Two people lift a 30 kg bench machine by its ends. Design the recessed handle that goes into each end wall.

- Load: 30 x 9.81 / 2 = 147 N upward on each handle, from the four fingers of a bare hand.
- The wall is 2 mm steel with an opening 114 mm long and 33 mm high. Measure from the opening's centre and the wall's outer face.
- Behind the opening, 53 mm to each side of the centre, an 8 mm wide steel bridge spans its height. It stands loose on the wall's inner face, held only by the handle's screw. The bridge's near face lies 9 mm behind the wall's outer face and has a 3.4 mm hole on the centre line.
- Wiring inside leaves 25 mm behind the wall's outer face.
- The handle must hide the opening's edges and close it, as there are mains parts inside.
- Indoor use, 6,000 a year.

A closed tub gives the fingers a hold and keeps them away from the mains parts. I mould it in ABS, in one piece with its flange. The recess is 90 mm long for four fingers, 26.5 mm high and 20.5 mm deep, and it reaches 20.5 mm behind the wall's face, inside the 25 mm allowed.

The screws shouldn't carry the lift. The tub is 31.5 mm high in a 33 mm opening, which leaves 0.75 mm above and below. A 0.7 mm fillet between tub and flange would fill nearly all of that: it would meet the steel's corner after 0.07 mm and wedge the flange outward against the screws. That fillet is therefore only 0.1 mm, and can lift the flange by no more than that. The roof then bears on the steel edge after 1.5 mm at most, and the loose bridges slide along with it. Over some 85 mm of straight edge that is 147 / (85 x 2) = 0.9 MPa.

So sharp a corner is a notch in ABS. The lift presses it shut above the tub, but pulls it open below, where the flange bears on the wall 27 mm under the screws. With the fingers' pull 9 mm behind the steel edge, that is 147 x 9 / 27 = 49 N on an 11 mm lip, or 49 x 11 / (95 x 2.3² / 6) = 6.4 MPa. Three times as much, for the notch, is 19 MPa, about half of what ABS bears.

The flange, 126 x 54 mm, overlaps the opening by 6 mm at the ends and 10.5 mm above and below. The mouth is rounded to 3.2 mm where the fingers pull.

The tub's walls are about 2.5 mm, with matching radii inside and out except at the mouth, where the small fillet leaves 2.3 mm, and 2° of draft lets the tub leave the mould. Two bosses 9 mm long reach the bridges; their 2.3 mm holes take 2.9 mm tapping screws.

The part in OpenSCAD (millimetres):

```openscad
// Handle.

$fn = 96;

HANDLE_L = 126;
HANDLE_H = 54;
HANDLE_BOSS = 53;
HANDLE_BOSS_H = 9;
GRIP_L = 90;
GRIP_H = 26.5;
GRIP_DEEP = 18;
HANDLE_WALL = 2.5;
HANDLE_BOSS_D = 5.9;
HANDLE_PILOT = 2.3;
HANDLE_DRAFT = 2;
BOSS_DRAFT = 0.6;
eps = 0.01;

wall = HANDLE_WALL;

function arc(c, r, from, to, steps = 10) =
    [for (i = [0:steps]) let (a = from + (to - from) * i / steps)
        c + r * [cos(a), sin(a)]];

// Profiles are lists of [outset, z], from the bottom up.

// The rounded edge at the bottom of a wall that narrows downwards from z = top.
function root(top, bottom, r, angle) =
    arc([(bottom + r - top) * tan(angle) - r / cos(angle), bottom + r],
        r, -90, -angle);

// The flare at the top of the same wall, carried on by eps.
function flare(top, r, angle) =
    let (x = -r * tan(angle) + r / cos(angle))
    concat(arc([x, top - r], r, 180 - angle, 90), [[x, top + eps]]);

// An oblong with corner radius r, its outline offset along the profile.
module oblong(length, width, r, profile) {
    steps = $fn / 4;
    n = 4 * (steps + 1);
    layers = len(profile);
    signs = [[1, 1], [-1, 1], [-1, -1], [1, -1]];
    points = [
        for (p = profile, q = [0:3], k = [0:steps])
            let (a = 90 * q + 90 * k / steps)
            [signs[q][0] * (length / 2 - r) + (r + p[0]) * cos(a),
             signs[q][1] * (width / 2 - r) + (r + p[0]) * sin(a),
             p[1]]
    ];
    // Two triangles for each facet, so that every face is flat.
    sides = [
        for (j = [0:layers - 2], i = [0:n - 1], half = [0, 1])
            let (next = (i + 1) % n, low = j * n, high = low + n)
            half == 0
                ? [low + i, high + i, high + next]
                : [low + i, high + next, low + next]
    ];
    polyhedron(points, concat(
        [[for (i = [0:n - 1]) i]],
        sides,
        [[for (i = [n - 1:-1:0]) (layers - 1) * n + i]]
    ), convexity = 4);
}

module plate() {
    r = 1.5;
    z = wall - r;
    oblong(HANDLE_L, HANDLE_H, 5, concat(
        [[0, 0]],
        arc([-z * tan(HANDLE_DRAFT) - r / cos(HANDLE_DRAFT), z],
            r, HANDLE_DRAFT, 90)
    ));
}

module grip() {
    oblong(GRIP_L + 2 * wall, GRIP_H + 2 * wall, 2.5 + wall, concat(
        root(0, -GRIP_DEEP - wall, 1.2 + wall, HANDLE_DRAFT),
        // Nearly sharp, so that the fillet lifts the flange by 0.1 mm at most before the roof bears on the steel edge.
        flare(0, 0.1, HANDLE_DRAFT)
    ));
}

module grip_pocket() {
    oblong(GRIP_L, GRIP_H, 2.5, concat(
        root(wall, -GRIP_DEEP, 1.2, HANDLE_DRAFT),
        flare(wall, 0.7 + wall, HANDLE_DRAFT)
    ));
}

// Round boss with draft, HANDLE_BOSS_D across at the plate.
module boss() {
    r = HANDLE_BOSS_D / 2;
    rotate_extrude()
        polygon(concat(
            [[0, eps], [0, -HANDLE_BOSS_H],
             [r - HANDLE_BOSS_H * tan(BOSS_DRAFT), -HANDLE_BOSS_H]],
            [for (p = flare(0, 0.7, BOSS_DRAFT)) [r + p[0], p[1]]]
        ));
}

difference() {
    union() {
        plate();
        grip();
        for (s = [-1, 1])
            translate([s * HANDLE_BOSS, 0, 0])
                boss();
    }
    grip_pocket();
    for (s = [-1, 1])
        translate([s * HANDLE_BOSS, 0, -HANDLE_BOSS_H - eps])
            cylinder(d = HANDLE_PILOT, h = HANDLE_BOSS_H + eps);
}
```
